- Turns the chuck's arbor in a hand-fed drill, and slides 60 mm downward with the quill that surrounds it.
- Datum: its lower end, heights upward, quill raised.
- Takes a Morse taper 2 shank with tang from below. A flat drift must be able to eject it from the side.
- Bearings in the quill: a 6205 (bore 25, width 15) from 7 to 22 mm, which takes the thrust, and a 6201 (bore 12, width 10) from 130 to 140 mm. End play must be adjustable. Between them the quill's bore is 25 mm.
- A driving sleeve, fixed in height, surrounds it from 147 to 234 mm. Up to 183 mm the sleeve has four inward keys, 2.9 mm wide, in an 11.9 mm bore, 8.7 mm across their tips; above them its bore is 12.1 mm.
- A cover lies 245 mm up.
- 15 N m, 1,000 N upward, up to 2,573 rpm.
- 5,000 a year.

Turned C45 allows the socket to be induction hardened against wear, then ground together with both bearing seats so that they run true.

The 25 mm seat leaves 3.8 mm of wall round the Morse socket. A 31 mm collar below it passes the thrust to the bearing. A cross slot, 6.6 mm wide, from 58 to 86 mm takes the tang and the drift.

Above, the shaft steps down to 16 mm and then to the 12 mm seat. Its shoulder stops 3 mm short of the upper bearing, so a shim under a circlip sets the end play.

The drive end is 11.8 mm across, with four keyways 3 mm wide. At 236 mm long, it still fills 29 mm of the sleeve's keys at full stroke. There 15 N m presses the flanks with about 19 MPa, low enough to slide when greased. The 8.5 mm core sees about 124 MPa in torsion.

The model, in CadQuery:

```python
"""Spindle."""

import cadquery as cq

NIP = 0.005
HEAD_Z = 1285
QUILL_L = 148
NOSE_H = 22
BUFFER_T = 3
QUILL_Z = HEAD_Z - BUFFER_T - NOSE_H
QUILL_SKIRT_L = 14
SPINDLE_Z, SPINDLE_L, SPINDLE_NOSE_D, SPINDLE_NOSE_H = 1254, 236, 31, 7
SPLINE_D = 11.9
SPLINE_ROOT = 8.7
SPLINE_W = 3
SPLINE_PLAY = 0.1
RELIEF_W, RELIEF_DEEP, CLIP_GROOVE_W = 1.3, 0.25, 1.1
MT2_D = 17.78
MT2_TAPER = 0.04995
MT2_CONE = 62
TANG_SLOT_W = 6.6
DRIFT_SLOT = (58, 86)
BEARINGS = {6201: (12, 32, 10, 18.4), 6202: (15, 35, 11, 21.4), 6203: (17, 40, 12, 24.4), 6205: (25, 52, 15, 33.6), 6902: (15, 28, 7, 19.2)}
SHIM, SHIM_Z, SHOULDER_GAP = (18, 12.1, 1), QUILL_Z + QUILL_L - QUILL_SKIRT_L, 3
UPPER_BEARING_Z = SHIM_Z - BEARINGS[6201][2]
SPINDLE_SHOULDER, SPINDLE_CLIP, SOCKET_L = UPPER_BEARING_Z - SHOULDER_GAP - SPINDLE_Z, SHIM_Z + SHIM[2] - SPINDLE_Z, MT2_CONE + 5
SPLINE_START = SPINDLE_CLIP + 4.6
SHAFT_CLIPS = {12: (11.5, 1, 3.3, 1.8, 3.3), 15: (14.3, 1, 3.6, 2.2, 3.3), 17: (16.2, 1, 3.8, 2.3, 3.3)}


def relieved(r, shoulder, way=1):
    """The points of a relief groove that leads from a shoulder to a ground seat."""
    return [(r - RELIEF_DEEP, shoulder), (r - RELIEF_DEEP, shoulder + way * RELIEF_W), (r, shoulder + way * RELIEF_W)]


def clip_groove(r, floor, z, width=CLIP_GROOVE_W):
    """The points of a circlip's groove, from z upward."""
    return [(r, z), (floor, z), (floor, z + width), (r, z + width)]


def spindle_blank():
    """The spindle as it is turned."""
    nose, lower, upper, spline = SPINDLE_NOSE_D / 2, BEARINGS[6205], BEARINGS[6201], (SPLINE_D - SPLINE_PLAY) / 2
    large, small, seat_end, land = (lower[0] + NIP) / 2, (upper[0] + NIP) / 2, SPINDLE_NOSE_H + lower[2], SPINDLE_CLIP + 2.4
    points = [(MT2_D / 2, 0), (nose - 1, 0), (nose, 1), (nose, SPINDLE_NOSE_H), *relieved(large, SPINDLE_NOSE_H), (large, seat_end), (large - 1, seat_end + 1.5),
              (large - 1, DRIFT_SLOT[1] + 8), (8, DRIFT_SLOT[1] + 14), (8, SPINDLE_SHOULDER), *relieved(small, SPINDLE_SHOULDER),
              *clip_groove(small, SHAFT_CLIPS[12][0] / 2, SPINDLE_CLIP), (small, land), (spline, land + 0.6), (spline, SPINDLE_L - 0.7), (spline - 0.7, SPINDLE_L),
              (0, SPINDLE_L), (0, SOCKET_L), ((MT2_D - MT2_TAPER * SOCKET_L) / 2, SOCKET_L)]
    return cq.Workplane("XZ").polyline(points).close().revolve(360, (0, 0, 0), (0, 1, 0))


keyway = (
    cq.Workplane("YZ", origin=(SPLINE_ROOT / 2 - SPLINE_PLAY, 0, SPINDLE_L))
    .slot2D(2 * (SPINDLE_L - SPLINE_START) + SPLINE_W, SPLINE_W, 90)
    .extrude(SPLINE_W)
)
# takes the tang and the drift
drift_slot = (
    cq.Workplane("YZ", origin=(0, 0, sum(DRIFT_SLOT) / 2))
    .slot2D(DRIFT_SLOT[1] - DRIFT_SLOT[0], TANG_SLOT_W, 90)
    .extrude(SPINDLE_NOSE_D, both=True)
)

spindle = spindle_blank()
for angle in (0, 90, 180, 270):
    spindle = spindle.cut(keyway.rotate((0, 0, 0), (0, 0, 1), angle))
spindle = spindle.cut(drift_slot)

result = spindle
```
